Closing the underside of a micro servo, this cover must snap on by hand and keep board, potentiometer and lead in place. Measured from the cable end (X), the middle (Y) and the underside (Z), in mm, the case above ends at Z4.5, 21.64 x 10.84 in plan, with inner end faces at X1.18 and X20.62 and through slots 0.5 high: two at the front from Z5.8, Y±3.1, 2.2 wide, and two at the rear from Z9.05, Y±3.3, 1.5 wide. Lips 0.45 thick, 0.65 in from its outer face, hang from its edge to Z3.9 and enter the cover: at the sides from X4.5 to X18.5, and at the front over Y±1.8. The board's underside lies at Z1.7, from X3.2 to X19.6 and 9.2 wide; the 6 mm square potentiometer at X5.5 ends at Z9.6. Three 0.9 mm wires leave side by side at the cable end, under two ribs at Y±0.9 that end at Z4.5, and must turn down within the case's length. The fuselage is dry; 100,000 a year.

Four hooks do the fastening, so the material must bend: plain nylon, moulded with 0.6 mm walls. Each hook is free over 4 mm. With barbs 0.32 mm deep, the front ones, 0.75 mm thick, strain by 1.5 x 0.75 x 0.32 / 16 = 2.3%, and the rear ones, 0.9 mm thick, by 2.7%. The front slots lie low, so those hooks start from feet near the floor. The room under every barb is open to the underside, which lets blades of the cavity form the catches without slides.

Short ribs at X7.5 and X15.5 back the board, and two slim pillars pass its end and touch the potentiometer. The lead's notch leaves 0.65 mm under the ribs, so the outer two wires, which lie below them, are pinched. The cable end is set back by 1.7 mm and bevelled, which gives the lead room to turn down.

The model, in FreeCAD:

```python
"""Bottom cover."""

import math

import FreeCAD as App
import Part
from FreeCAD import Vector

LENGTH, WIDTH, HEIGHT = 21.8, 11, 19.8
CORNER = 0.8
EDGE = 0.3
INNER_R = 0.25
WALL, CASE_WALL = 0.6, 1.1  # of the two covers, and of the middle case
DRAFT = 0.5
SLOPE = math.tan(math.radians(DRAFT))
SLIP = 0.05  # a side, where one case piece enters another
LEAD_IN = 0.2
LOWER_SEAM, UPPER_SEAM = 4.5, 13.6
LOWER_INSET = (UPPER_SEAM - LOWER_SEAM) * SLOPE
DECK_Z, DECK_T = UPPER_SEAM, 0.8
UNDER_DECK = DECK_Z - DECK_T
LIP_H = 0.6
SLOT_Z = 5.8
SLOT_H = 0.5
BARB, BARB_RAMP, CATCH_PLAY = 0.32, 40, 0.05
FRONT_HOOK, REAR_HOOK = (3.6, 1.1, 0.75), (3.3, 1.4, 0.9)  # as (y, width, thickness); their catches are square
HOOK_L = 4  # free to bend, with 2.3% of strain in the front hooks and 2.7% in the rear ones
FRONT_ROOT_Z, REAR_ROOT_Z = SLOT_Z + CATCH_PLAY - HOOK_L, LOWER_SEAM + LIP_H
REAR_SLOT_Z = REAR_ROOT_Z + HOOK_L - CATCH_PLAY
SETBACK, BEVEL_X, BEVEL_Z, HEEL_R, BOTTOM_CORNER = 1.7, 4.3, 1.9, 0.9, 1.2
REST_X, REST_W, REST_Y = (7.5, 15.5), 0.6, 3.7
PILLAR_X, PILLAR_Y, PILLAR_Z, PILLAR_W = 2.65, 2, 1.6, 0.9  # two pillars and its three legs keep the potentiometer in its seat
LEAD_GAP = 0.65  # between the notch's floor and the ribs above it, which squeeze the insulation
MOTOR_L = 10
POT_H = 3.2
BOARD_X = 3.2
BOARD_T = 0.8
MOTOR_GAP = 0.3  # air between the motor's plastic cap and the board; the steel can ends 1.1 above it
BOARD_TOP = UNDER_DECK - MOTOR_L - MOTOR_GAP
BOARD_Z = BOARD_TOP - BOARD_T
WIRE_D = 0.9


def case_outline(z, inset=0, start=0, corner=CORNER):
    """The plan of the case from x = start to the front end, away from the cable, drawn in by inset."""
    x1, x2, y = start + inset, LENGTH - inset, WIDTH / 2 - inset
    r = max(corner - inset, EDGE)
    m = r * (1 - math.sqrt(0.5))
    curves = [
        Part.LineSegment(Vector(x1 + r, -y, z), Vector(x2 - r, -y, z)),
        Part.Arc(Vector(x2 - r, -y, z), Vector(x2 - m, m - y, z), Vector(x2, r - y, z)),
        Part.LineSegment(Vector(x2, r - y, z), Vector(x2, y - r, z)),
        Part.Arc(Vector(x2, y - r, z), Vector(x2 - m, y - m, z), Vector(x2 - r, y, z)),
        Part.LineSegment(Vector(x2 - r, y, z), Vector(x1 + r, y, z)),
        Part.Arc(Vector(x1 + r, y, z), Vector(x1 + m, y - m, z), Vector(x1, y - r, z)),
        Part.LineSegment(Vector(x1, y - r, z), Vector(x1, r - y, z)),
        Part.Arc(Vector(x1, r - y, z), Vector(x1 + m, m - y, z), Vector(x1 + r, -y, z)),
    ]
    return Part.Wire([c.toShape() for c in curves])


def drafted_pair(x, y, length, width, z1, z2):
    """Two blocks at y and -y, of the given size at z1, which narrow upwards by the draft."""
    blocks = []
    for yc in (-y, y):
        wires = []
        for z in (z1, z2):
            a, b = length / 2 - (z - z1) * SLOPE, width / 2 - (z - z1) * SLOPE
            corners = [(-a, -b), (a, -b), (a, b), (-a, b), (-a, -b)]
            wires.append(Part.makePolygon([Vector(x + dx, yc + dy, z) for dx, dy in corners]))
        blocks.append(Part.makeLoft(wires, True, True))
    return blocks


def across(points):
    """A prism over the whole width, from its (x, z) profile."""
    profile = [Vector(x, -WIDTH, z) for x, z in points + points[:1]]
    return Part.Face(Part.makePolygon(profile)).extrude(Vector(0, 2 * WIDTH, 0))


HOOKS = [(0, 1, REAR_ROOT_Z, REAR_SLOT_Z, *REAR_HOOK), (LENGTH, -1, FRONT_ROOT_Z, SLOT_Z, *FRONT_HOOK)]


def wall_face(z):
    """How far the middle case's inner face lies from the end of the case at height z."""
    return LOWER_INSET + CASE_WALL + (z - LOWER_SEAM) * SLOPE


def hook_reliefs():
    """The room under each barb, open to the underside; at the front it parts the hook from the end wall and leaves a window in the floor"""
    reliefs = []
    for end, way, _, sill, y, width, _ in HOOKS:
        outer, inner = LOWER_INSET + WALL, wall_face(sill) + SLIP / 2
        reliefs += drafted_pair(end + way * (outer + inner) / 2, y, inner - outer, width, sill + CATCH_PLAY, 0)
    return reliefs


bevel = math.atan2(BEVEL_Z, BEVEL_X - SETBACK)


def tub(wall):
    inset = LOWER_INSET + (LOWER_SEAM - wall) * SLOPE + wall
    top = LOWER_SEAM + (LIP_H if wall else 0)
    shape = Part.makeLoft([
        case_outline(wall, inset, SETBACK, BOTTOM_CORNER),
        case_outline(top, inset - (top - wall) * SLOPE, SETBACK, BOTTOM_CORNER),
    ], True, True)
    foot = BEVEL_X + wall * math.tan(bevel / 2)
    shape = shape.cut(across([(0, wall), (foot, wall), (0, wall + foot * math.tan(bevel))])).removeSplitter()
    edges = [e for e in shape.Edges if max(v.Z for v in e.Vertexes) < BEVEL_Z + wall + 0.01]
    return shape.makeFillet(INNER_R if wall else HEEL_R, edges)


hooks = []
for end, way, root, sill, y, width, thickness in HOOKS:
    face, catch, top = wall_face(sill), sill + CATCH_PLAY, sill + SLOT_H + LEAD_IN
    outer, inner = face - BARB - SLIP, face + thickness + SLIP
    tip, land = face - BARB, catch + SLIP
    ramp = [(tip, land), (tip + (top - land) * math.tan(math.radians(BARB_RAMP)), top), (outer - SLIP, top), (outer - SLIP, land)]
    cutter = across([(end + way * x, z) for x, z in ramp])
    for hook in drafted_pair(end + way * (outer + inner) / 2, y, inner - outer, width, root, top):
        hooks.append(hook.cut(cutter))

bottom = tub(0)
lip = Part.Face(case_outline(LOWER_SEAM, LOWER_INSET + CASE_WALL + SLIP)).extrude(Vector(0, 0, LIP_H))
bottom = bottom.fuse(lip).cut(tub(WALL)).removeSplitter()

# Each front hook stands on a foot, which ties it to the end wall and the side wall.
y, width, thickness = FRONT_HOOK
inner, outer = wall_face(SLOT_Z) + thickness + 2 * SLIP, WALL - SLIP
near, far = y - width / 2 - WALL, WIDTH / 2 - WALL
feet = drafted_pair(LENGTH - (inner + outer) / 2, (near + far) / 2, inner - outer, far - near, WALL, FRONT_ROOT_Z)
bottom = bottom.multiFuse(feet).removeSplitter()
bottom = bottom.multiFuse(hooks).removeSplitter()
for relief in hook_reliefs():
    bottom = bottom.cut(relief)

reach = WIDTH / 2 - WALL + SLIP - REST_Y
rests = [
    Part.makeBox(REST_W, reach, BOARD_Z - WALL / 2, Vector(x - REST_W / 2, y, WALL / 2))
    for x in REST_X
    for y in (REST_Y, -REST_Y - reach)
]
bottom = bottom.multiFuse(rests).removeSplitter()

notch_w = 3 * WIRE_D + 2 * SLIP
bottom = bottom.cut(Part.makeBox(2 * BOARD_X, notch_w, HEIGHT, Vector(-BOARD_X, -notch_w / 2, LOWER_SEAM - LEAD_GAP)))

pillars = drafted_pair(PILLAR_X, PILLAR_Y, PILLAR_W, PILLAR_W, PILLAR_Z, UNDER_DECK - POT_H)
bottom = bottom.multiFuse(pillars).removeSplitter()

result = bottom
Part.show(result)
```
